This is the upper deck of a small quadcopter, 200 a year. Datum: plate centre, nose towards -x, mm.
- Below, four motors at (±29, ±29): three M1.4 screws on a 6.6 circle, one pointing outward, and a 3.5 centre relief. Each lifts 0.8 N through a 45 mm propeller that needs air from above.
- Below, 3.5 mm standoffs, M2, at (0, ±29) and (35.6, 0).
- Below, a circuit board on M2 screws at (±18.03, 0) and (0, ±18.03).
- Above, a battery mount: 2 mm screws at (-10.1, 0) and (13.2, 0).
- Above, camera mounts: 2 mm screws at (-36.9, ±12.75) and (-22.4, ±12.75). The 20 mm wide camera hangs between them, down past the plate. It pulls 7 N in a crash, and its back needs a stop at x = -23.1.
- Antenna holders grip edges at y = ±27.7 and ±30.9 near x = 0, with two inboard prongs 2.8 apart.
- Low mass matters.

The plate has to join many points and still let air through, so it is an open lattice. Two 4 mm diagonal arms tie the motors together, 3.2 mm rails run round the outside except at the camera's gap, and thin struts reach the board's side screws. Its other two screws sit on a 5 mm spine.

I rout it from 2 mm 7075-T6, which is stiff and strong enough for the unsupported nose. Two horns carry the camera mounts, with 20.6 mm between them for the 20 mm camera. A 5 mm lug on the cross bar stops the camera's back.

The ties inboard of the side standoffs are 2 mm wide, so that the antenna prongs pass on either side.

Channels 1.4 mm deep in the underside save about 2 g and leave a 0.6 mm skin. The rails stay solid round the side standoffs, from which the nose hangs. The tightest window corners have a 0.9 mm radius, for a 1.5 mm cutter. Channels and holes are cut from below, the rest from above.

The part in CadQuery (millimetres):

```python
"""Top plate, drawn with its underside at z = 0. TOP_Z is the height of that face above the ground."""

import math
import cadquery as cq

MOTOR_XY = 29  # rotor axes from both centre lines
PLATE_T = 2
HEAD_H = 1.2
LEG_L = 9
POST_L = 11.5
POST_X = 35.6  # rear standoff; the side ones stand between the motors
M2_CLEAR = 2.2
STACK = 25.5  # standard screw square of the circuit board
STACK_R = STACK / math.sqrt(2)
SKID_Z = HEAD_H
LEG_Z = SKID_Z + PLATE_T
GUARD_Z = LEG_Z + LEG_L
POST_Z = GUARD_Z + PLATE_T
TOP_Z = POST_Z + POST_L
CORNERS = [(-1, -1), (1, -1), (1, 1), (-1, 1)]  # front left, rear left, rear right, front right
POSTS = [(0, -MOTOR_XY), (0, MOTOR_XY), (POST_X, 0)]
STACK_HOLES = [(-STACK_R, 0), (0, -STACK_R), (STACK_R, 0), (0, STACK_R)]
RAIL_IN, RAIL_OUT = 27.7, 30.9
ARM_W, STRUT_W, TIE_W, SPINE_W, TAIL_W = 4, 2.5, 2, 5, 4.4
PAD_FROM, PAD_APEX, PAD_R, PAD_BLEND = 22.5, 36, 2.6, 6
NOSE_X, HORN_IN, HORN_OUT = -39.3, 10.3, 16
BAR_FRONT, BAR_REAR = -20.2, -17.3  # cross bar behind the camera
STOP_X, STOP_W = -23.1, 5  # lug on the cross bar, which the camera's back meets at its lowest tilt
BOSS_W, BOSS_END = 2.6, 22  # the tie widens round the side screws of the board
TIE_HOLE_X = 22.5
TIGHT_R, CORNER_R = 0.9, 1.5
EDGE_BREAK = 0.25
MOTOR_PCD = 6.6
MOTOR_HOLE = 1.5
MOTOR_RELIEF = 3.5
CHANNEL_DEPTH, ARM_CHANNEL_END, RAIL_CHANNEL_END = 1.4, 25.6, 23.5
RAIL_MIDDLE, HORN_MIDDLE = (RAIL_IN + RAIL_OUT) / 2, (HORN_IN + HORN_OUT) / 2
RAIL_SOLID = (-12, 4)  # the rails stay solid round the side standoffs, from which the nose hangs
SPINE_CHANNEL, HORN_CHANNEL = (-6.3, 9.4), (-32.3, -27)
CHANNELS = {1.5: [((x, sy * RAIL_MIDDLE), (math.copysign(RAIL_CHANNEL_END, x), sy * RAIL_MIDDLE)) for sy in (-1, 1) for x in RAIL_SOLID],
            2.5: [((-ARM_CHANNEL_END, sy * ARM_CHANNEL_END), (ARM_CHANNEL_END, -sy * ARM_CHANNEL_END)) for sy in (-1, 1)],
            3: [[(x, 0) for x in SPINE_CHANNEL]],
            4: [[(x, sy * HORN_MIDDLE) for x in HORN_CHANNEL] for sy in (-1, 1)]}  # width: centre lines
CAMERA_W = 20
CHEEK_T = 5.5
CHEEK_SCREWS_X, CHEEK_SCREW_Y = (-36.9, -22.4), (CAMERA_W + CHEEK_T) / 2
HOOP_SCREWS_X = (-10.1, 13.2)


def outline(corners):
    """A closed wire through corners (x, y, radius)."""
    points = [cq.Vector(x, y) for x, y, _ in corners]
    wire = cq.Workplane("XY")
    for i, (_, _, radius) in enumerate(corners):
        corner = points[i]
        back = (points[i - 1] - corner).normalized()
        ahead = (points[(i + 1) % len(points)] - corner).normalized()
        half_angle = back.getAngle(ahead) / 2
        reach = radius / math.tan(half_angle)
        start, end = corner + back * reach, corner + ahead * reach
        middle = corner + (back + ahead).normalized() * (radius / math.sin(half_angle) - radius)
        wire = wire.lineTo(start.x, start.y) if i else wire.moveTo(start.x, start.y)
        wire = wire.threePointArc((middle.x, middle.y), (end.x, end.y))
    return wire.close()


def flipped(corners, sx, sy):
    return [(sx * x, sy * y, radius) for x, y, radius in corners]


def motor_place(sx, sy):
    """A motor's mounting face, with one screw on the diagonal, outward."""
    return cq.Location((sx * MOTOR_XY, sy * MOTOR_XY, TOP_Z), (0, 0, math.degrees(math.atan2(sy, sx))))


MOTOR_SCREWS = [motor_place(*corner) * cq.Location((0, 0, 0), (0, 0, 120 * k)) * cq.Location((MOTOR_PCD / 2, 0, PLATE_T))
                for corner in CORNERS for k in range(3)]
CHEEK_SCREWS, HOOP_SCREWS = [(x, side * CHEEK_SCREW_Y) for side in (-1, 1) for x in CHEEK_SCREWS_X], [(x, 0) for x in HOOP_SCREWS_X]
TOP_HOLES = {MOTOR_HOLE: [*[place.toTuple()[0][:2] for place in MOTOR_SCREWS], (TIE_HOLE_X, 0)],
             M2_CLEAR: [*POSTS, *STACK_HOLES, *CHEEK_SCREWS, *HOOP_SCREWS],
             MOTOR_RELIEF: [(sx * MOTOR_XY, sy * MOTOR_XY) for sx, sy in CORNERS]}


def top_plate_blank():
    arm, strut, spine = ARM_W / math.sqrt(2), STRUT_W / math.sqrt(2), SPINE_W / 2  # arm, strut: a diagonal's edges from its middle, along x
    inner, outer = STACK_R - strut, STACK_R + strut
    half = [(STOP_X, STOP_W / 2, TIGHT_R), (BAR_FRONT, STOP_W / 2, CORNER_R), (BAR_FRONT, HORN_IN, CORNER_R),
            (NOSE_X, HORN_IN, CORNER_R), (NOSE_X, HORN_OUT, 2), (-RAIL_OUT, HORN_OUT, TIGHT_R),
            (-RAIL_OUT, PAD_FROM, PAD_BLEND), (-PAD_APEX, PAD_APEX, PAD_R), (-PAD_FROM, RAIL_OUT, PAD_BLEND),
            (PAD_FROM, RAIL_OUT, PAD_BLEND), (PAD_APEX, PAD_APEX, PAD_R), (RAIL_OUT, PAD_FROM, PAD_BLEND),
            (RAIL_OUT, TAIL_W / 2, 2), (POST_X + TAIL_W / 2, TAIL_W / 2, 2)]
    side = [(TIE_W / 2, RAIL_IN, TIGHT_R), (RAIL_IN - arm, RAIL_IN, CORNER_R), ((outer - arm) / 2, (outer + arm) / 2, CORNER_R),
            (BOSS_W, outer - BOSS_W, 2), (TIE_W / 2, BOSS_END, 3)]
    middle = [(0, arm, TIGHT_R), ((inner - arm) / 2, (inner + arm) / 2, TIGHT_R), (0, inner, 2.5), ((arm - inner) / 2, (inner + arm) / 2, TIGHT_R)]
    front = [(BAR_REAR, spine, CORNER_R), (-spine - arm, spine, TIGHT_R), (BAR_REAR, -BAR_REAR - arm, TIGHT_R)]
    horn = [(-RAIL_IN, HORN_OUT, TIGHT_R), (-HORN_OUT - arm, HORN_OUT, TIGHT_R), (-RAIL_IN, RAIL_IN - arm, CORNER_R)]
    rear = [(RAIL_IN, spine, 2.5), (spine + arm, spine, TIGHT_R), (RAIL_IN, RAIL_IN - arm, CORNER_R)]
    blank = outline(half + flipped(half, 1, -1)[::-1]).extrude(PLATE_T)
    for window in (side, flipped(side, -1, 1), middle, front, horn, rear):
        for sy in (-1, 1):
            blank = blank.cut(outline(flipped(window, 1, sy)).extrude(PLATE_T))
    return blank


plate = top_plate_blank().faces(">Z").edges().chamfer(EDGE_BREAK)

for diameter, places in TOP_HOLES.items():
    plate = plate.cut(cq.Workplane("XY").pushPoints(places).circle(diameter / 2).extrude(PLATE_T))

for width, lines in CHANNELS.items():
    for (x1, y1), (x2, y2) in lines:
        length = math.hypot(x2 - x1, y2 - y1) + width
        angle = math.degrees(math.atan2(y2 - y1, x2 - x1))
        channel = (
            cq.Workplane("XY")
            .pushPoints([((x1 + x2) / 2, (y1 + y2) / 2)])
            .slot2D(length, width, angle)
            .extrude(CHANNEL_DEPTH)
        )
        plate = plate.cut(channel)

result = plate
```
